The cab covers the electronics of a palm-sized radio-controlled loader and tips back by hand for access. Datum: x forward from the rear axle, y from the middle, z up from the floor, in mm.

- Hinge: axis at x -7, z 81.5, between two towers whose inner faces are at y ±22. A 2.6 mm tapping screw comes in through each tower.
- Opens by about 100°, past its balance, onto a nearly level rest 3.5 below the hinge axis and behind it.
- Closed, it stands on the tub's rim at z 46, whose walls span y ±22 to ±25. The towers' front edges run from x 10.9 at the rim to x 5 at z 85.
- It stays shut by means of a 2 mm hole in each tub wall at x 59, z 40.
- Covers electronics from x 11 to 49, y ±21.5, up to z 95.5. Cells and switch face forward.
- Holds two 5 mm lamps facing forward, and their 1.2 mm wires.
- Top below z 110. Dry rooms; 50 a year.

The cab must be light, open at the front and shut without tools. I print it in PLA on its roof, so that the walls rise straight; only the hood needs support.

The walls are 2 mm thick and the roof is at z 101, which leaves 3.5 mm over the electronics. Six rows of six slanted windows take about 1,000 mm² out of each side, which saves weight and lets air through. The front is open between two 4 mm pillars, and a block in each upper corner holds a lamp. A small clip under the roof guides the wires.

A hood reaches back between the towers with 0.3 mm of clearance a side. Its 7.5 mm cheeks take the hinge screws, and its flat back lands on the rest.

Inside each wall hangs a catch 8 mm wide and 2 mm thick. Its stud bends it by 0.6 mm on the way to the hole. Over 25.6 mm of free length that is about 0.3 percent strain, which PLA survives many times.

The model, in FreeCAD:

```python
"""Cab. The lattice cab with its lamp header, and the hood that carries its hinge between the towers."""

import math
import FreeCAD as App
import Part
from FreeCAD import Vector

FRONT = Vector(1, 0, 0)
LEFT = Vector(0, 1, 0)
SIDES = (-1, 1)  # right, left
RUN = 0.4
PUSH = 0.2  # push fit, across
FLOAT = 0.2  # end play
LEAD_IN = 0.4
PILOT = 2.0
BODY_Y = 25
WALL = 3
INNER_Y = BODY_Y - WALL
SILL = 46
NOSE = 71
TOWER = 85
NOSE_HOLE = (59, 40)
CAB_TOP = 101
CAB_WALL = 2
CAB_FRONT, CAB_REAR = (65, 59.8), (11.5, 3.3)  # x at the sill and at the roof
CAB_HINGE = (-7, 81.5)
HOOD_R = 3.5
HOOD_CHEEK = 7.5
HOOD = [(-8.2, 93.4), (-5.4, 96.2), (0, 97.2)]
WINDOW, WINDOW_PITCH, WINDOW_FIRST, WINDOW_ROWS, WINDOW_COLUMNS, WINDOW_LEAN = 5.3, (8.1, 7.7), (11, 93.6), 6, 6, 12
PILLAR_W, PILLAR_T, HEADER = 4, 2.5, 6
LAMP_Y, LAMP_Z, LAMP_X, LAMP_BLOCK = 18.6, 94.8, 55.5, 11.5
LED_D = 5
ROOF_CLIP_X, ROOF_CLIP_L = 18, 4  # for the lamps' leads
CATCH_X = (52.4, 60.4)
CATCH_Z = (37.6, 65.6)
CATCH_T = 2
CATCH_BARB = 0.6
WIRE = 1.2


def polar(radius, angle, centre=(0, 0)):
    return (centre[0] + radius * math.cos(math.radians(angle)), centre[1] + radius * math.sin(math.radians(angle)))


def bearing(start, end):
    return math.degrees(math.atan2(end[1] - start[1], end[0] - start[0]))


def xyz(point, y):
    return Vector(point[0], y, point[1])


def side_prism(points, y):
    """A side profile of (x, z) points, extruded from -y to y."""
    wire = Part.makePolygon([xyz(p, -y) for p in points + points[:1]])
    return Part.Face(wire).extrude(LEFT * (2 * y))


def front_prism(points, x, length):
    """A profile of (y, z) points at x, extruded forward."""
    wire = Part.makePolygon([Vector(x, y, z) for y, z in points + points[:1]])
    return Part.Face(wire).extrude(FRONT * length)


def block(x, y, z):
    """A box between two x, two y and two z."""
    return Part.makeBox(abs(x[1] - x[0]), abs(y[1] - y[0]), abs(z[1] - z[0]), Vector(min(x), min(y), min(z)))


def bore(point, way, d, depth):
    """The cutter for a hole that opens toward way."""
    return Part.makeCylinder(d / 2, depth, point, way * -1)


def cab_x(ends, z):
    return ends[0] + (ends[1] - ends[0]) * (z - SILL) / (CAB_TOP - SILL)


def front(z, back=0):
    return (cab_x(CAB_FRONT, z) - back, z)


def rear(z, ahead=0):
    return (cab_x(CAB_REAR, z) + ahead, z)


HOOD_NORMAL = bearing(CAB_HINGE, HOOD[0]) + math.degrees(math.acos(HOOD_R / math.dist(CAB_HINGE, HOOD[0])))  # of the hood's back

inner, hood = BODY_Y - CAB_WALL, INNER_Y - RUN + 0.1
ceiling = CAB_TOP - CAB_WALL

part = side_prism([rear(SILL), front(SILL), front(CAB_TOP), rear(CAB_TOP)], BODY_Y)
roof_edges = [e for e in part.Edges if e.CenterOfMass.z > CAB_TOP - 0.01 and abs(e.CenterOfMass.y) > BODY_Y - 0.01]
part = part.makeChamfer(1.2, roof_edges)
part = part.cut(side_prism([(0, SILL), front(SILL, PILLAR_T), front(ceiling, PILLAR_T), rear(ceiling, CAB_WALL), rear(TOWER + 3, CAB_WALL), (0, TOWER + 3)], inner))

# Open front under the header, with a block for each lamp
post, lamp, low = BODY_Y - PILLAR_W, BODY_Y - LAMP_BLOCK, CAB_TOP - LAMP_BLOCK
edge = [(post, SILL), (post, low), (lamp + 1.5, low), (lamp, low + 1.5), (lamp, CAB_TOP - HEADER)]
part = part.cut(front_prism(edge + [(-y, z) for y, z in edge[::-1]], LAMP_X, NOSE - LAMP_X))
for way in SIDES:
    part = part.fuse(block((LAMP_X, CAB_FRONT[1] - 1), (way * lamp, way * inner), (low + 1.5, ceiling))).removeSplitter()
    part = part.cut(bore(Vector(NOSE, way * LAMP_Y, LAMP_Z), FRONT, LED_D + PUSH, NOSE - LAMP_X))  # for a 5 mm (T-1 3/4) LED

# Lattice of slanted windows
slant, h = math.tan(math.radians(WINDOW_LEAN)), WINDOW / 2
window = side_prism([(x - z * slant, z) for x, z in ((-h, -h), (h, -h), (h, h), (-h, h))], BODY_Y)
window = window.makeFillet(0.6, [e for e in window.Edges if e.BoundBox.YLength > BODY_Y])
drops = [row * WINDOW_PITCH[1] for row in range(WINDOW_ROWS)]
part = part.cut([
    window.translated(Vector(WINDOW_FIRST[0] + column * WINDOW_PITCH[0] + drop * slant, 0, WINDOW_FIRST[1] - drop))
    for drop in drops for column in range(WINDOW_COLUMNS)
])

# A catch hangs inside each wall, and its stud clicks into the hole in the body's nose
face, (tip, root) = INNER_Y - FLOAT, CATCH_Z
back = face - CATCH_T
for way in SIDES:
    catch = front_prism([(way * y, z) for y, z in ((back, tip), (face - LEAD_IN, tip), (face, tip + LEAD_IN), (face, root), (inner, root), (inner, root + inner - back + 2), (back, root + 2))], CATCH_X[0], CATCH_X[1] - CATCH_X[0])
    stud = Part.makeCone(PILOT / 2 + CATCH_BARB / 2, PILOT / 2 - CATCH_BARB / 2, CATCH_BARB + FLOAT, xyz(NOSE_HOLE, way * face), LEFT * way)
    part = part.fuse(catch.fuse(stud)).removeSplitter()

# Clip under the roof
for way in SIDES:
    clip = front_prism([(way * y, ceiling - drop) for y, drop in ((WIRE + 0.1, 0), (WIRE + 0.1, 1.3), (0.5, 2.1), (0.5, 2.6), (WIRE + 1.3, 2.6), (WIRE + 1.3, 0))], ROOF_CLIP_X, ROOF_CLIP_L)
    part = part.fuse(clip).removeSplitter()

# Hood
start, middle, end = [xyz(polar(HOOD_R, angle, CAB_HINGE), -hood) for angle in (HOOD_NORMAL, -135, -70)]
arc = Part.Arc(start, middle, end).toShape()
lines = Part.makePolygon([end] + [xyz(p, -hood) for p in [rear(TOWER - 2, 1), rear(HOOD[-1][1], 1)] + HOOD[::-1]] + [start])
part = part.fuse(Part.Face(Part.Wire([arc] + lines.Edges)).extrude(LEFT * (2 * hood))).removeSplitter()
part = part.cut(side_prism([(-12, 70), (10, 70), (10, TOWER + 3), rear(TOWER + 3), rear(95), (-4.4, 94.2), (-6.4, 92.4), (-8.5, CAB_HINGE[1] - 1), (-12, CAB_HINGE[1] - 1)], hood - HOOD_CHEEK))
part = part.cut(bore(xyz(CAB_HINGE, BODY_Y), LEFT, PILOT, 2 * BODY_Y))

result = part.removeSplitter()
Part.show(result)
```
